A compression spring works between a swinging arm and an adjusting screw. Each end needs a seat that centres it, and the same part should serve at both ends.

Requirements:
- Spring: 36 mm outside, 26 mm inside, closed ends, 135 mm long when slack. It pushes with 565 to 855 N.
- First end: a flat face on the arm with an M6 thread 13 mm deep.
- Second end: the plain tip of an M12 screw, which turns against the seat while the spring is loaded.
- The spring and the second seat are put in from the side, with the screw backed off. The gap from the arm's face to the screw's lug is then 154 mm.
- 2,000 pieces a year.

Assembly sets the length. With the first seat's flange and the slack spring in place, 154 - 4 - 135 = 15 mm are left for the second seat, so the part is 14 mm long. The slack spring doesn't quite slip past the first seat, since its screw's head stands 6 mm above the spigot and leaves 154 - 14 - 6 = 134 mm. It is squeezed by 2 mm as it goes in, which at 17.8 N/mm takes about 36 N by hand.

It is turned from C45 bar. The flange is 36 mm across and 4 mm thick, and supports the whole end coil. The spigot is 25.2 mm, 0.4 mm a side smaller than the spring's bore, with a 2 mm chamfer to lead the coil on.

Two holes make it fit either end. A 6.6 mm hole takes an M6x25 screw, which holds 11 mm deep in the arm. From the back, a 12.2 mm bore 7 mm deep captures the M12 tip. The tip bears on the ring round the smaller hole, about 57 mm², so 855 N gives 15 MPa, low enough to turn the screw under load.

CAD program (CadQuery, mm):

```python
"""Spring seat. One is screwed to the rocker's arm; the other sits on the tip of the adjusting screw."""

import cadquery as cq

CLEAR = {3: 3.4, 4: 4.5, 5: 5.5, 6: 6.6, 8: 9.0, 12: 13.5}
LEAD_IN = 0.5
SPRING_WIRE = 5
SPRING_D = 36
SEAT_T, SEAT_L, SEAT_SINK = 4, 14, 7
ADJUSTER = (12, 90)

SEAT_R, SEAT_BORE = SPRING_D / 2 - SPRING_WIRE - 0.4, ADJUSTER[0] + 0.2

flange = cq.Workplane("XY").circle(SPRING_D / 2).extrude(SEAT_T).edges("%CIRCLE").chamfer(LEAD_IN)
boss = cq.Workplane("XY").circle(SEAT_R).extrude(SEAT_L).faces(">Z").edges().chamfer(2)

result = (
    flange.union(boss)
    .faces("<Z")
    .workplane()
    .cboreHole(CLEAR[6], SEAT_BORE, SEAT_SINK)
    .faces("<Z")
    .edges(cq.selectors.RadiusNthSelector(0))
    .chamfer(LEAD_IN)
)
```
